Hold a 4 kg battery down in a small cargo robot, and keep it from sliding sideways. The pack is 250 mm wide (x), 110 deep (y) and 90 high. Datum: the middle of its underside, which rests on a 2 mm sheet cradle that reaches to x = ±150. The cradle lies on an 8 mm aluminium tray, which has four M4 threads at x = ±142, y = ±11; the cradle has 4.5 mm holes over them. The cradle's lips already stop the pack in y.

A 4 mm foam pad goes between the pack's top and your part, and should be squeezed by about 30 percent. Two plugs stand on the pack's top, with their near sides at y = 30; keep clear of them. Bumps throw the pack up with about 40 N. The pack must come out for service with ordinary tools, from above. The surroundings are dry. One per robot, 5 a year.

One strip bent to a hat section holds the pack in both directions asked for. I laser-cut it from 2 mm 5052, which bends well to a 2 mm inner radius, and fold it four times.

The legs stand 0.5 mm off each side of the pack. The top's underside is 92.8 mm above the cradle, which would squeeze the 4 mm pad to 2.8 if the band didn't bow. The foam takes up differences between packs.

The band is 40 mm wide, so its edge at y = 20 stays 10 mm from the plugs. Reckoned as a simple beam, the top sees 40 × 253 / 8 = 1.3 N m on 26.7 mm³, or 47 MPa, well within the sheet. It is springy, though: with the legs' stiffness counted, the same 40 N bows its middle up by about 1.6 mm, more than the pad's 1.2 mm of squeeze. So the pad is squeezed by 30 percent only near the legs and by less between them, and a bump can lift the pack by a millimetre or two before the band presses it back. That misses the 30 percent asked for, and 3 mm sheet would still bow by 0.5 mm and leave the middle under 20. Instead the pad must be two pieces, each 40 mm long and as wide as the band, one close to each leg. There 20 N on each lifts the band by only about 0.2 mm, which leaves 1.0 mm of squeeze, or 25 percent. Foam that gives 20 N / 1600 mm² = 12.5 kPa at that squeeze presses the pack down with 40 N, as much as a bump throws it up with.

Each foot is about 22 mm long and ends inside the cradle. It has two 4.5 mm holes, 22 apart, for M4 screws driven from above.

CAD program (CadQuery, mm):

```python
"""Battery band."""

import cadquery as cq

CLEAR = {3: 3.4, 4: 4.5, 5: 5.5, 6: 6.6, 8: 9}  # clearance holes, ISO 273 medium
SHEET_T = 2
BATTERY_W = 250
BATTERY_H = 90
CRADLE_PLAY = 0.5
BAND_W = 40
BAND_FOOT = 22
PAD_SQUEEZED = 2.8
BAND_SCREWS = [(side * (BATTERY_W / 2 + 17), y) for side in (-1, 1) for y in (-11, 11)]


def hat(half, height, end, z):
    """One face line of a hat section, with its feet at height z."""
    return [(-end, z), (-half, z), (-half, height), (half, height), (half, z), (end, z)]


INNER_HALF = BATTERY_W / 2 + CRADLE_PLAY
INNER_H = BATTERY_H + PAD_SQUEEZED
BAND_END = INNER_HALF + SHEET_T / 2 + BAND_FOOT

inside = hat(INNER_HALF, INNER_H, BAND_END, 0)
outside = hat(INNER_HALF + SHEET_T, INNER_H + SHEET_T, BAND_END, SHEET_T)


def is_bend(edge):
    """True for edges away from the free ends of the feet."""
    return abs(edge.Center().x) < BAND_END - 1


band = (
    cq.Workplane("XZ")
    .polyline(inside + outside[::-1])
    .close()
    .extrude(BAND_W / 2, both=True)
)

# bends: inner radius equals the sheet thickness, outer radius is twice that
band = band.edges("|Y and (not (<Z or >Z))").filter(is_bend).fillet(SHEET_T)
band = band.edges("|Y and (<Z or >Z)").filter(is_bend).fillet(2 * SHEET_T)

screw_holes = cq.Workplane("XY").pushPoints(BAND_SCREWS).circle(CLEAR[4] / 2).extrude(SHEET_T)

result = band.cut(screw_holes)
```
